The cable leaves our drain machine through this part, which is also the bearing for the plate that steers the feed. We'll make 2,000 a year.

Datum: the feed housing's front face, z forward. On the cable's axis the housing has a 21 mm hole, and around it three M5 threads on a 16 mm radius at 30°, 150° and 270°. The steering plate is aluminium, 31 mm thick with a 42 mm bore. It lies against the face, swings 19° each way and must be held there without binding. With the feed lever forced against its stop, the plate pushes sideways with up to 1,900 N.

The cable is 10 mm thick and spins at 164 rpm. When fully wound in, the 16 mm steel coupling on its end is pulled against the front of your part, still spinning. Water and grit come through with it.

One turned piece does all three jobs: journal, retainer and cable mouth. The journal is 41.88 mm in diameter and 31.4 mm long, which gives the plate 0.12 mm of running clearance and 0.4 mm of end play. A 52 mm flange, 6 mm thick, keeps the plate on.

A 20.6 mm spigot, 3 mm long, enters the housing's hole and centres the part. Its section of 200 mm² could take the 1,900 N alone in shear, at under 10 MPa. Three 5.5 mm holes run right through for long M5 screws.

The 13 mm bore passes the cable but not the coupling, which comes to rest in a bell mouth of 4 mm radius. Steel rubs on steel there, so the bell is case hardened. The rest stays soft free-cutting steel, zinc plated and baked. The bore's rear edge has a 2 mm chamfer.

The part in CadQuery (millimetres):

```python
"""Outlet collar, z forward from the spigot's rear end: the housing's front face is at z = 3."""

import math

import cadquery as cq

M5_CLEAR = 5.5
FEED_HOLE = 21
STEER_T = 31
STEER_BORE = 42
OUTLET_STEPS = [(FEED_HOLE - 0.4, 3), (STEER_BORE - 0.12, STEER_T + 0.4), (52, 6)]
OUTLET_BORE, OUTLET_BELL, OUTLET_CHAMFER = 13, 4, 2
OUTLET_SCREW_R = 16
OUTLET_SCREW_ANGLES = (30, 150, 270)


def outline(steps, edge=0.5):
    """(radius, z) along a stepped round, its outside corners chamfered."""
    points, z = [], 0
    for (before, _), (d, length), (after, _) in zip([(0, 0), *steps], steps, [*steps[1:], (0, 0)]):
        points += [(d / 2 - edge, z), (d / 2, z + edge)] if d > before else [(d / 2, z)]
        z += length
        points += [(d / 2, z - edge), (d / 2 - edge, z)] if d > after else [(d / 2, z)]
    return points


def revolved(points):
    return cq.Workplane("XZ").polyline(points).close().revolve(360, (0, 0, 0), (0, 1, 0))


def turned(steps, bore=0, edge=0.5):
    points = outline(steps, edge)
    return revolved([(bore / 2, 0), *points, (bore / 2, points[-1][1])])


def around(radius, angles):
    return [(radius * math.cos(math.radians(a)), radius * math.sin(math.radians(a))) for a in angles]


collar = (
    turned(OUTLET_STEPS, OUTLET_BORE)
    .faces(">Z").edges(cq.selectors.RadiusNthSelector(0)).fillet(OUTLET_BELL)
    .faces("<Z").edges(cq.selectors.RadiusNthSelector(0)).chamfer(OUTLET_CHAMFER)
    .faces(">Z").workplane(origin=(0, 0, 0))
    .pushPoints(around(OUTLET_SCREW_R, OUTLET_SCREW_ANGLES))
    .hole(M5_CLEAR)
)

result = collar
```
